Design the right side of a tug's welded chassis, which ties floor to deck, carries two castor shelves and holds the covers. With x forward and z up from the ground, the covers' inner face lies 268.5 mm from the centreline and is flat from x = -275 to 540. The floor plate's underside is at z = 34, the deck plate's at 240.2. The deck takes M5 screws 248 mm from the centreline at x = -240, 40, 320 and 510. Covers take M4 screws at (x, z): (-215, 48), (-215, 92), (-215, 215), (-158, 55), (-110, 215), (-60, 55), (-60, 165), (130, 55), (225, 195), (268, 195), (303, 195), (360, 55), (380, 195), (520, 55), (520, 165), (520, 195). Shelves about 100 mm up hold castors at x = 470 and -222, 190 and 222 mm from the centreline, up to 630 N each. Forty yearly.

The front castor sets the thickness. Swung inward, its wheel stands about 99 mm inside the wall, so its shelf twists the wall with 630 × 99 = 62 N·m. Over the 117 mm where shelf and wall meet, 4.76 mm plate sees 141 MPa if it gets no help from its neighbours. In 2 mm sheet that would be 800 MPa.

The same plate holds threads, so all sixteen M4 and four M5 holes are tapped straight into it. No nuts are needed behind the covers, where nobody could reach them.

The top edge is bent inward as a 32 mm flange under the deck plate. That gives the deck screws a seat 11.5 mm from the edge, and stiffens the long side.

I end the wall at x = -272 and 537, 3 mm short of where the covers begin to curve. It is S235, laser cut, bent once and tapped, then coated with the welded chassis.

CAD program (build123d, mm):

```python
"""Right wall. On the -y side, in the tug's own coordinates"""

from build123d import *

T16 = 1.52
PLATE = 4.76
TUG_HALF = 270
DECK_Z = 245
WALL_Y = TUG_HALF - T16
WALL_X, WALL_FLANGE = (-272, 537), 32
FLOOR_Z = 34
UNDER_DECK = DECK_Z - PLATE
COVER_SCREWS = {
    "skirt": ((-60, 55), (130, 55), (360, 55), (520, 55), (-60, 165), (520, 165)),
    "side": ((-158, 55), (-110, 215), (225, 195)),
    "hatch": ((268, 195), (303, 195)),
    "nose": ((380, 195), (520, 195)),
    "tail": ((-215, 48), (-215, 92), (-215, 215)),
}
DECK_SCREW_X, DECK_SCREW_Y = (-240, 40, 320, 510), 248
Y = Vector(0, 1, 0)
Z = Vector(0, 0, 1)
SIDES = (-1, 1)


def bent(line, t, r=None):
    """The section of sheet t thick along a middle line, with inner radius r at each corner."""
    r, points = r or t, [Vector(*p) for p in line]
    ways = [(b - a).normalized() for a, b in zip(points, points[1:])]
    pairs = list(zip([ways[0], *ways], [*ways, ways[-1]]))
    skins = [[p + Z.cross(u + v) * (side * t / 2 / (1 + u.dot(v))) for p, (u, v) in zip(points, pairs)] for side in SIDES]
    with BuildSketch() as section:
        Polygon(*skins[0], *reversed(skins[1]), align=None)
        for side, skin in zip(SIDES, skins):
            for corner, (u, v) in list(zip(skin, pairs))[1:-1]:
                fillet(section.vertices().sort_by_distance(corner)[0], r if side * u.cross(v).Z > 0 else r + t)
    return section.sketch


y, z = PLATE / 2 - WALL_Y, UNDER_DECK - PLATE / 2
with BuildPart() as part:
    with BuildSketch(Plane.YZ.offset(WALL_X[0])):
        add(bent([(y, FLOOR_Z), (y, z), (WALL_FLANGE - WALL_Y, z)], PLATE))
    extrude(amount=WALL_X[1] - WALL_X[0])
    with Locations(*[Plane((x, -WALL_Y, z), z_dir=Y) for places in COVER_SCREWS.values() for x, z in places]):
        Hole(2, depth=PLATE)
    with Locations(*[(x, -DECK_SCREW_Y, UNDER_DECK) for x in DECK_SCREW_X]):
        Hole(2.5, depth=PLATE)

result = part.part
```
